A sealed battery of 97 x 48 x 52 mm and 0.57 kg lies along x at the bottom of a dry underwater case, and this part must hold it while the works are lifted out, laid down or hauled at three times their weight. With heights from the case's underside, the battery's base belongs at 28 on a foam pad squeezed to 2 mm, and a tie 4.8 mm wide will go round battery and holder; two side plates lie at x = ±30 and offer M4 screws at y = ±30.5, heights 34 and 62. Each plate has a window for the battery's end, 50 mm wide about y = 0 and open from height 27.5 to 102. The space is 100 x 91 mm in plan and starts at height 15. Twenty are needed a year.

The holder has to fill the 60 mm between the plates and give their screws something to bite. I mill it from acetal as an open channel, 60 x 72 x 50 mm, with its underside at height 20.

The channel is 49 mm wide, so the 48 mm battery drops in with 0.5 mm a side. Its ends are open, because the battery is longer than the holder and sticks out 18.5 mm at each end. The floor is 6 mm thick; with the squeezed pad it puts the battery at height 28.

The walls are 11.5 mm thick, which leaves 3.5 mm or more round each of the eight M4 threads, cut 10.5 mm deep into the walls' ends. They stop 10 mm below the battery's top, so the tie bears on the battery and presses it into the foam. Hauling brings only 17 N.

CAD program (CadQuery, mm):

```python
"""Battery cradle. Here z = 0 is its own underside, which lies at height 20 in the case."""

from math import radians, tan
import cadquery as cq

PITCH = {3: 0.5, 4: 0.7, 5: 0.8, 8: 1, 12: 1, 20: 1.5}  # M8, M12 and M20 have a fine pitch
CHASSIS_W, CHASSIS_D = 60, 72
CRADLE_Z, CRADLE_H, CRADLE_GAP, CRADLE_FLOOR = 20, 50, 49, 6
SIDE_SCREW_Y, SIDE_TAP = 30.5, 10.5
CRADLE_SCREW_Z = (34, 62)


def core_depth(m, depth):
    return depth + 3 * PITCH[m]


def tap(m, depth):
    """A blind tapped hole, with its core drilled on past the thread."""
    core_r = (m - PITCH[m]) / 2
    core_end = core_depth(m, depth)
    tip = core_end + core_r / tan(radians(59))  # the drill's 118 degree point
    return (
        cq.Workplane("XZ")
        .polyline([(0, 0), (m / 2, 0), (m / 2, depth), (core_r, depth), (core_r, core_end), (0, tip)])
        .close()
        .revolve(360, (0, 0), (0, 1))
        .val()
    )


CRADLE_TAPS = [(z - CRADLE_Z, y) for y in (-SIDE_SCREW_Y, SIDE_SCREW_Y) for z in CRADLE_SCREW_Z]

cradle = (
    cq.Workplane("XY")
    .box(CHASSIS_W, CHASSIS_D, CRADLE_H, centered=(True, True, False))
    .cut(
        cq.Workplane("XY", origin=(0, 0, CRADLE_FLOOR))
        .box(CHASSIS_W, CRADLE_GAP, CRADLE_H, centered=(True, True, False))
    )
)

side_tap = tap(4, SIDE_TAP)
for side in (-1, 1):
    # local x runs up the side, local z into the material
    plane = cq.Plane(origin=(side * CHASSIS_W / 2, 0, 0), xDir=(0, 0, 1), normal=(-side, 0, 0))
    taps = (
        cq.Workplane(plane)
        .pushPoints(CRADLE_TAPS)
        .eachpoint(lambda loc: side_tap.moved(loc), useLocalCoordinates=True)
    )
    cradle = cradle.cut(taps)

result = cradle
```
